The wrist of a robot hangs between two fork arms. On the right one a 25 × 37 × 7 ball bearing supports it, and this part holds that bearing's outer ring.

Measure from the bend axis and from the arm's outer seat face. The arm has a 42 mm bore; the bearing lies in it, from the seat face inward. Four M3 threads are on a 51 mm circle at 45°. A flat-faced boss stands 24 ahead of the axis. Elsewhere there is room out to radius 31. A belt runs 8.5 outside the seat face, and its pulley's 18 mm hub reaches in along the axis.

The wrist's journal is already located by the reducer on the other arm, so your part must not force it off line. With it removed, screws inside must be reachable out to a 39.5 mm circle. Radial load is 400 N. The wrist gets warm. 1,000 a year.

The reducer decides where the axis lies, so this holder has to follow. Its pilot is 41.8 mm in the 42 mm bore. The bearing centres it on the journal, and only then are the screws tightened.

The bearing is pressed into a seat of 36.98 mm, up to the flange, and comes out with the holder. That leaves the 42 mm bore open for a key to the inner screws. Only 2.4 mm of wall remains round the bearing. C45 steel expands with the bearing's ring, so the press fit holds when warm. Pilot and seat are turned to size in one chucking. The seat is not ground, as it has no relief groove at the flange for the wheel. The bearing's edge is rounded by only 0.3, so the seat is finished with a tool of 0.2 nose radius, and the bearing goes right up to the flange.

The flange is 59 mm across and 4 thick, with four 3.4 mm holes, and stays inside the belt. A flat at 23.5 clears the boss by 0.5. The 33 mm bore clears the pulley's hub.

The part in build123d (millimetres):

```python
"""J5 bearing holder."""

import math
from functools import cache
from typing import NamedTuple
from build123d import *

def sin(angle):
    return math.sin(math.radians(angle))


def cos(angle):
    return math.cos(math.radians(angle))


def circle_of(diameter, count, start=0, centre=(0, 0)):
    """Evenly spaced points on a bolt circle."""
    return angles_on(diameter, [start + 360 * k / count for k in range(count)], centre)


def angles_on(diameter, angles, centre=(0, 0)):
    return [(centre[0] + diameter / 2 * cos(a), centre[1] + diameter / 2 * sin(a)) for a in angles]


def both(u, v, centre=(0, 0)):
    """The four corners of a rectangle of holes."""
    return [(centre[0] + a * u, centre[1] + b * v) for a, b in ((1, 1), (-1, 1), (-1, -1), (1, -1))]


STOCK = 2.5
LEAD_IN = 0.5
PRESS = 0.02
SELF_ALIGN = 0.2  # play of the pilot in the arm's bore; the bearing centres the holder before it is screwed down
CLEAR = {2.5: 2.9, 3: 3.4, 4: 4.5, 5: 5.5, 6: 6.6, 8: 9}
J5_BEARING = (25, 37, 7)
J5_HOLDER, J5_HOLDER_FLAT, J5_HOLDER_HOLES = (33, 42, 59, 4), 23.5, circle_of(51, 4, 45)  # bore, pilot, flange, thickness


class Side(NamedTuple):
    """A flat face that looks along +X, -Y and so on. Points on it have the two other coordinates, in their order."""

    way: str
    level: float
    tilt: float = 0  # about y

    @property
    def out(self):
        return Vector(*[(self.way[1] == a) * int(self.way[0] + "1") for a in "XYZ"]).rotate(Axis.Y, self.tilt)

    @property
    def plane(self):
        upright = {"X": Plane.YZ.offset(self.level), "Y": Plane.XZ.offset(-self.level), "Z": Plane.XY.offset(self.level)}[self.way[1]]
        return Plane(Rot(0, self.tilt, 0) * upright.location)

    def above(self, height):
        return self._replace(level=self.level + height * int(self.way[0] + "1"))

    def at(self, u=0, v=0):
        return self.plane.from_local_coords((u, v, 0))

    def place(self, point=(0, 0), turn=0):
        return Plane(self.at(*point), x_dir=self.plane.x_dir, z_dir=self.out).location * Rot(0, 0, turn)

    def places(self, points):
        return [self.place(p) for p in points]


def top(z):
    return Side("+Z", z)


def outline(points, radius=0):
    """A polygon; a third number at a point, or radius, rounds that corner."""
    clockwise = sum(a[0] * b[1] - a[1] * b[0] for a, b in zip(points, [*points[1:], points[0]])) < 0
    with BuildSketch() as s:
        Polygon(*[p[:2] for p in (points[::-1] if clockwise else points)], align=None)
        for p in points:
            if r := p[2] if len(p) > 2 else radius:
                fillet(s.vertices().sort_by_distance((*p[:2], 0))[0], r)
    return s.sketch


def oblong(width, height, radius=0, centre=(0, 0)):
    return outline(both(width / 2, height / 2, centre), radius)


def prism(side, sketch, height, draft=0, edge=0):
    """The sketch, raised from that side, with draft and a rounded far edge."""
    with BuildPart() as p:
        extrude(sketch, amount=abs(height), dir=(0, 0, 1), taper=draft)
        if edge:
            fillet(max(p.faces(), key=lambda f: abs(f.center().Z)).edges(), edge)
    upright = side.plane.z_dir.dot(side.out) * height * p.part.center().Z > 0
    return (p.part if upright else p.part.mirror(Plane.XY)).moved(side.plane.location)


def turned(profile, place=Location(), angle=360):
    """A profile of (radius, height) points, revolved about the z axis of that place."""
    with BuildPart() as p:
        revolve(Plane.XZ * (outline(profile) if isinstance(profile, list) else profile), Axis.Z, angle)
    return p.part.moved(place)


FEATURES = []
POINT = (0.36, 0.6)  # of a drill on the mill and in a jig, in radii


def cut(feature, tools):
    FEATURES.append(feature)
    add(tools, mode=Mode.SUBTRACT)


def face_off(side, sketch, height=STOCK + 0.5, wall=False):
    """Mills what stands above that side within the sketch; wall: the sketch's edge is a wall of the piece."""
    cut(dict(kind="face", side=side, sketch=sketch, height=height, wall=wall), prism(side, sketch, height))


def drill(side, points, diameter, depth, blind=False, ream=False, jig=False):
    r = diameter / 2
    tool = turned([(0, -depth - blind * POINT[jig] * r), (r, -depth), (r, 0), (0, 0)])
    cut(dict(kind="drill", side=side, points=points, d=diameter, depth=depth, blind=blind, ream=ream, jig=jig), [tool.moved(p) for p in side.places(points)])


def j5_holder_profile():
    """The bearing is pressed in up to the flange. The holder comes off with it and lays the inner screws bare."""
    (inside, pilot, flange, thick), seat, end = J5_HOLDER, (J5_BEARING[1] - PRESS) / 2, -J5_BEARING[2]
    pilot = (pilot - SELF_ALIGN) / 2
    return [(flange / 2, thick), (flange / 2, 0), (pilot, 0), (pilot, end + LEAD_IN), (pilot - LEAD_IN, end)], [(inside / 2, thick), (inside / 2, 0), (seat, 0), (seat, end + 0.3), (seat + 0.3, end)]


def ring_of(profile):
    return turned(profile[0] + profile[1][::-1])


@cache
def make_j5_bearing_holder():
    thick = J5_HOLDER[3]
    with BuildPart() as p:
        add(ring_of(j5_holder_profile()))
        face_off(top(-0.2), oblong(11, 50, 5.1, (J5_HOLDER_FLAT + 5.5, 0)), thick + 0.2, wall=True)
        drill(top(thick), J5_HOLDER_HOLES, CLEAR[3], thick)
    return p.part


def point(frame, *p):
    return [round(v, 4) for v in (frame * Pos(*p)).position]


result = make_j5_bearing_holder()
```
